Design the one key that starts a robot vacuum cleaner. A finger presses it from above, often off centre, and it works a small switch on a circuit board below.

Datum: the top of the switch's button, under the key's centre.
- The button travels 0.25 mm down.
- The switch is 6 × 6 mm, and the board's face is 4.3 mm below the datum.
- The dark cover round the key has a hole of 29.5 × 11.5 mm with corners of R2.75.
- A collar under the cover, 1.7 mm above the datum, must keep the key from coming out.
- The cover's outer surface is 6.4 mm above the datum at the key's centre. It is turned about a vertical axis 129.5 mm behind the key, with a section of R199.5 centred 73.1 mm from that axis and 185 mm below the datum.
- The key should be easy to find by touch and match the smoked cover.
- Indoor use, 30,000 a year.

To match the cover, the key is moulded in smoked polycarbonate.

Its body is 29 × 11 mm, which leaves 0.25 mm to the hole on each side, so the hole keeps it in place over the switch. The top follows the cover's curve but stands 3 mm above it, with a 1 mm radius round the edge. A thumb finds it, and at 0.25 mm of travel it never sinks flush.

A flange 1.2 mm wide and 1.2 mm thick runs round the foot. It catches under the collar and holds the key without a clip, with a little free play above the switch, 0.4 mm. A finger near one end tips the key on its post until the far end of the flange meets the collar; from there the key levers the button down. It then leans by 0.4 + 0.25 = 0.65 mm over 15.7 mm, or about 2.4°.

The inside is hollow, with walls of about 1.5 to 1.8 mm, because a solid block this thick would sink as it cools. A single post, about 3 mm across, comes down the middle to the datum and presses the button. The flange stops 0.1 mm higher, and its low end stays over 3 mm above the board when the key tips, so only the post touches.

The post is a cross of two webs, 3.2 mm across and 0.8 mm thick where it meets the 1.8 mm top. More than about 0.6 of the wall, 1.1 mm, leaves a sink mark where the finger lands, and a solid post would be three times that. Webs of 0.8 mm keep to it even where they cross, at 0.8 × √2 = 1.1 mm. Their draft leaves them 0.6 mm thick at the button.

The model, in build123d:

```python
"""Start key. z is up, the cover is turned about the z axis, and the datum, the top of the switch's button, is at (0, -129.5, 135)."""

import functools
import math
from build123d import *

WALL = 3.0
DRAFT = 1.0
LEAST_DRAFT = 0.6
CROWN = 154.5
PROFILE = ((800, 7), (200, 25), (66, 90), (90, 123))  # radius, and the slope at which the arc ends
BELT_Z = 71
SPINE = -WALL  # the cover's underside lies one wall below the robot's skin, whose section is PROFILE
BROW_RISE = 2.5
KEY_Y = -129.5
KEY_SIZE = (29, 11)
KEY_RISE = 3
BOARD = 1.6
PANEL_AT = (0, -127.5, 129.1)
TACT_HEIGHT = 4.3


def sin(degrees):
    return math.sin(math.radians(degrees))


def cos(degrees):
    return math.cos(math.radians(degrees))


def tan(degrees):
    return math.tan(math.radians(degrees))


def level(z):
    return Plane.XY.offset(z)


def drafted(sketch, amount, draft=DRAFT, mode=Mode.ADD):
    """Extrudes each face of a sketch along its normal, narrowing by the draft."""
    for face in sketch.faces():
        plane = Plane(face.center(), z_dir=face.normal_at() * math.copysign(1, amount))
        add(tapered(face, plane, abs(amount), draft), mode=mode)


def tapered(face, plane, length, draft):
    solid = Solid.extrude(face, plane.z_dir * length)
    sides = [f for f in solid.faces() if f.geom_type != GeomType.PLANE or abs(f.normal_at().dot(plane.z_dir)) < 0.5]
    return solid.draft(sides, plane, draft) if draft else solid


def round_end(part, way, radius):
    """Rounds the edges of a part's top (1) or bottom (-1)."""
    fillet(part.faces().sort_by(Axis((0, 0, 0), (0, 0, way)))[-1].outer_wire().edges(), radius)


def arcs(offset, past=0):
    """Start, middle and end (radius, z) of each arc of the profile, so far outside it; the last runs on by past degrees."""
    r, z, start, out = 0, CROWN, 0, []
    for radius, end in (*PROFILE[:-1], (PROFILE[-1][0], PROFILE[-1][1] + past)):
        r, z = r - radius * sin(start), z - radius * cos(start)
        out.append([(r + (radius + offset) * sin(a), z + (radius + offset) * cos(a)) for a in (start, (start + end) / 2, end)])
        r, z, start = r + radius * sin(end), z + radius * cos(end), end
    return out


@functools.cache
def dome(offset, joint=0, skirt=0):
    """All that lies inside the skin's offset surface. Its rim runs on square to the surface, inward, or outward by skirt."""
    *_, (_, _, rim) = curves = arcs(offset)
    reach = skirt or -12 - offset
    toe = (rim[0] + reach * sin(PROFILE[-1][1]), rim[1] + reach * cos(PROFILE[-1][1]))
    with BuildPart() as body:
        with BuildSketch(Plane.XZ.rotated((0, 0, joint))):
            with BuildLine():
                for points in curves:
                    ThreePointArc(points)
                Polyline(rim, toe, (0, toe[1]), curves[0][0])
            make_face()
        revolve(axis=Axis.Z)
    return body.part


def on_skin(start, way, offset):
    """Where a line from inside meets the skin's offset surface."""
    def depth(p):
        r, z, low, radial = 0, CROWN, 0, math.hypot(p.X, p.Y)
        for radius, high in PROFILE:
            r, z = r - radius * sin(low), z - radius * cos(low)
            if (radial - r) * cos(high) < (p.Z - z) * sin(high) or high == PROFILE[-1][1]:
                return math.hypot(radial - r, p.Z - z) - radius
            r, z, low = r + radius * sin(high), z + radius * cos(high), high
    near, far, path = 0, 260, way if callable(way) else lambda t: Vector(start) + Vector(way) * t
    while far - near > 1e-6:
        near, far = (near, (near + far) / 2) if depth(path((near + far) / 2)) > offset else ((near + far) / 2, far)
    return path(near)


def top_z(x, y, offset):
    return on_skin((x, y, BELT_Z), (0, 0, 1), offset).Z


def column(outline, z0=100, z1=170, draft=0.0):
    """An outline in plan, drawn up through the crown."""
    with BuildPart() as prism:
        drafted(level(z0) * outline, z1 - z0, draft)
    return prism.part


def key_hole(grow=0.0):
    with BuildSketch() as outline:
        with Locations((0, KEY_Y)):
            RectangleRounded(KEY_SIZE[0] + 2 * grow, KEY_SIZE[1] + 2 * grow, 2.5 + grow)
    return outline.sketch


KEY_FOOT = PANEL_AT[2] + BOARD + TACT_HEIGHT
KEY_SHOULDER = KEY_FOOT + 1.3

top = SPINE + BROW_RISE + KEY_RISE
with BuildPart() as room:
    add(column(key_hole(-1.5), KEY_FOOT + 0.1, 150, DRAFT))
    add(dome(top - 1.8), mode=Mode.INTERSECT)
    round_end(room.part, 1, 0.8)
with BuildPart() as piece:
    add(column(key_hole(), KEY_SHOULDER, 155, DRAFT))
    add(dome(top), mode=Mode.INTERSECT)
    fillet(piece.faces().sort_by(Axis.Z)[-1].edges(), 1)
    add(column(key_hole(1.2), KEY_FOOT + 0.1, KEY_SHOULDER))
    add(room.part, mode=Mode.SUBTRACT)
    post_top = top_z(0, KEY_Y, top - 1)
    for size in ((3.2, 0.8), (0.8, 3.2)):  # the post is a cross: a solid one would leave a sink mark in the top
        with BuildSketch(level(post_top)) as web:
            with Locations((0, KEY_Y)):
                Rectangle(*size)
        drafted(web.sketch, KEY_FOOT - post_top, LEAST_DRAFT)

result = piece.part
```
